- Visible top and skirt of the base of a camera robot; hides the ballast plate from guests. 150 a year.
- Datum: column axis, heights from the floor.
- Lies on a ballast plate, top at 62 mm, spanning x ±203 and y -302 to 166, 15 mm thick.
- Bolts pass through into or from the ballast: eight M8 on a 150 mm circle (first at 22.5°); M6 at (±166, -263), (±166, -17), (5.5, -263), (-166, -61), (±30.5, 94) and (±30.5, 142); M4 at (±136, -236) and (±136, -99).
- Rear foot studs M10 rise through at (±192, 155). Front feet end below the pan.
- Floor of the sheet-metal box that holds the mains supply. The supply's earthed tray stands on the pan on four steel standoffs, 7 mm across flats, screwed into the ballast at the M4 places.
- Everything above is clamped through the pan to the ballast, which carries the bending.
- Stay within 500 x 550 mm and 20 mm clear of the floor. Indoor use, knocks from shoes and van floors. Extra weight is welcome here.

The ballast takes the bending, so the pan only has to survive clamping and kicks. Steel suits it, because weight this low helps the robot stand. A 3 mm sheet is laser-cut with all its holes, so the bolt patterns match the ballast without drilling.

The four edges fold down on a 5 mm inside radius, giving a tray 426 x 488 mm outside. The skirt reaches from the 65 mm top to 27 mm above the floor. That covers the ballast, whose underside is at 47 mm, and still clears the floor by more than the 20 mm asked. About 6 mm remains between skirt and ballast, so the pan drops on easily.

A relief at each end of every bend keeps the sheet from tearing where two folds meet. Holes are clearance size: 9 mm for M8, 6.6 for M6, 4.5 for M4 and 11 for the foot studs. Black powder coat finishes it, except for a 10 mm circle round each of the four M4 holes, which is masked on the top face. The pan closes a box with mains inside, so it must be earthed: the standoffs of the earthed tray bear there on bare steel. Coated all over, the pan could become live if a mains wire came loose.

The part in CadQuery (millimetres):

```python
"""Base pan."""

import math
import cadquery as cq

X, Y, Z = cq.Vector(1, 0, 0), cq.Vector(0, 1, 0), cq.Vector(0, 0, 1)
CLEAR = {2.5: 2.9, 2.9: 3.4, 3: 3.4, 4: 4.5, 5: 5.5, 6: 6.6, 8: 9, 10: 11}


def circle(pcd, count, first=0):
    """Points spread evenly on a pitch circle."""
    turns = [math.radians(first + 360 * k / count) for k in range(count)]
    return [(pcd / 2 * math.cos(a), pcd / 2 * math.sin(a)) for a in turns]


BASE_X, BASE_FRONT, BASE_BACK, BASE_LOW, BASE_TOP = 213, -312, 176, 27, 65
PAN_T, PAN_R, PAN_BEND = 3, 5, 88
BALLAST_TOP = BASE_TOP - PAN_T
FOOT_INSET = 21
REAR_FEET = [(s * (BASE_X - FOOT_INSET), BASE_BACK - FOOT_INSET) for s in (-1, 1)]
SHEET_T = 2
BOX_X = 183
BOX_FRONT = -280
BOX_SEAM = -45  # a seam in the left side of the box above; one of its posts stands just in front of it
POST = 30
POST_HOLE = 5.5
POST_X, POST_Y = BOX_X - SHEET_T - POST / 2, BOX_FRONT + SHEET_T + POST / 2
POST_BACK = -SHEET_T - POST / 2
POST_SCREWS = [
    (POST_X, POST_Y), (-POST_X, POST_Y), (POST_X, POST_BACK), (-POST_X, POST_BACK),
    (POST_HOLE, POST_Y), (-POST_X, BOX_SEAM - POST / 2 - 1)]
TRAY_X, TRAY_FRONT, TRAY_BACK = 145, -245, -90
TRAY_POSTS = [(s * (TRAY_X - 9), y) for s in (-1, 1) for y in (TRAY_FRONT + 9, TRAY_BACK - 9)]
FLANGE_HOLES = circle(150, 8, 22.5)
STRUT_W = 25
WASHER_T = 2
BRACKET_IN = STRUT_W / 2 + WASHER_T
BRACKET_SCREWS = [(s * (BRACKET_IN + 16), y) for s in (-1, 1) for y in (94, 142)]


def flange(middle, outward, toward, width, leg, t, r, angle=90):
    """A bend and its straight leg. middle lies on the sheet's edge, on the face that it folds toward."""
    a = math.radians(angle)

    def arc(radius, turn, run=0):
        return (radius * math.sin(turn) + run * math.cos(a), r - radius * math.cos(turn) + run * math.sin(a))

    return (
        cq.Workplane(cq.Plane(origin=middle, xDir=outward, normal=outward.cross(toward)))
        .moveTo(*arc(r, 0))
        .threePointArc(arc(r, a / 2), arc(r, a))
        .lineTo(*arc(r, a, leg))
        .lineTo(*arc(r + t, a, leg))
        .lineTo(*arc(r + t, a))
        .threePointArc(arc(r + t, a / 2), arc(r + t, 0))
        .close()
        .extrude(width / 2, both=True)
    )


flat = PAN_T + PAN_R + 1  # from the outer edge to the start of a bend
half_x, half_y, middle = BASE_X - flat, (BASE_BACK - BASE_FRONT) / 2 - flat, (BASE_BACK + BASE_FRONT) / 2

pan = cq.Workplane("XY", origin=(0, middle, BALLAST_TOP)).rect(2 * half_x, 2 * half_y).extrude(PAN_T)

top = cq.Workplane("XY", origin=(0, 0, BASE_TOP))
for points, d in ((REAR_FEET, 10), (FLANGE_HOLES, 8), (TRAY_POSTS, 4), (POST_SCREWS, 6), (BRACKET_SCREWS, 6)):
    pan = pan.copyWorkplane(top).pushPoints(points).hole(CLEAR[d])

tilt = math.radians(28)
for out, reach, half in ((X, half_x, half_y), (-X, half_x, half_y), (Y, half_y, half_x), (-Y, half_y, half_x)):
    edge = cq.Vector(0, middle, BALLAST_TOP) + out * reach
    side = flange(edge, out, -Z, 2 * (half + PAN_R - 0.8), BALLAST_TOP - PAN_R - BASE_LOW, PAN_T, PAN_R, PAN_BEND)
    # a relief at each end of the bend
    reliefs = (
        cq.Workplane(cq.Plane(
            origin=edge - Z * PAN_R,
            xDir=out * math.cos(tilt) + Z * math.sin(tilt),
            normal=Z * math.cos(tilt) - out * math.sin(tilt),
        ))
        .pushPoints([(4, half + 4.5), (4, -half - 4.5)])
        .rect(16, 10)
        .extrude(12)
    )
    pan = pan.union(side.cut(reliefs))

result = pan
```
